- The pad joins an upright post to the side of a carriage or beam, so that the post can be taken off. Each machine has four; 48 a year.
- Post: square steel tube, 80 × 80 mm, welded to the pad. Datum: the post's axis, at the height of the pad's middle.
- The face it is bolted to is flat, 15 mm thick, and can be tapped. On the carriage it is aluminium.
- Room on that face: 67 mm to either side of the axis, where a plate ends or a gearhead begins, and 68 mm upward.
- Load: when the carriage accelerates, the post's top pulls sideways with 400 N, 600 mm above the pad's middle and parallel to the face. The post also carries about 1 kN of weight.

The sideways pull tries to turn the pad on its face: 400 N × 600 mm = 240 N·m. Four M8 screws at ±53 and ±40 mm sit 66 mm from the middle and take 900 N each, plus 250 N of weight. Tightened to about 17 kN, each grips some 2.5 kN by friction, so the joint doesn't slip.

The screws must stand beside the tube and still be reached. At 53 mm out, a 13 mm head leaves 6.5 mm to the post's face for the weld. The pad is 130 mm wide, which fits between the plate's edge and the gearhead, and 120 mm high.

It is S235, to be welded to the post, and laser-cut from 15 mm plate. That leaves an M8 × 25 screw 10 mm of thread in the other part. The 9 mm holes are drilled in a jig after welding, so any pad fits any of the four places.

The model, in FreeCAD:

```python
"""Post pad. x = 0 is the post's axis and z = 0 the pad's middle, with z up. y = 0 is the bolted face; the post's axis lies 55 mm from it, toward -y."""

import FreeCAD as App
import Part
from FreeCAD import Vector

Y = Vector(0, 1, 0)


class Bolts:
    """A set of screws: where their heads bear, and the way their shanks point. Both mating pieces take their holes from it."""

    def __init__(self, d, length, seats, way):
        self.d = d
        self.length = length
        self.seats = seats
        self.way = way


def pair(half, middle=0):
    return [middle - half, middle + half]


def grid(xs, ys, zs):
    xs, ys, zs = (v if isinstance(v, (list, tuple)) else [v] for v in (xs, ys, zs))
    return [(x, y, z) for x in xs for y in ys for z in zs]


CLEARANCE = {3: 3.4, 4: 4.5, 5: 5.5, 6: 6.6, 8: 9, 10: 11}
POST_PAD = (130, 120, 15)
PAD_BOLTS = Bolts(8, 25, grid(pair(53), -POST_PAD[2], pair(40)), Y)


def rounds(points, way, d, length):
    return [Part.makeCylinder(d / 2, length, Vector(*p), way) for p in points]


def clearance(b):
    return rounds(b.seats, b.way, CLEARANCE[b.d], b.length)


width, height, thickness = POST_PAD
p = Part.makeBox(width, thickness, height, Vector(-width / 2, -thickness, -height / 2))
corners = [e for e in p.Edges if e.BoundBox.YLength > thickness / 2]
p = p.makeFillet(4, corners)
p = p.cut(clearance(PAD_BOLTS))

result = p
Part.show(result)
```
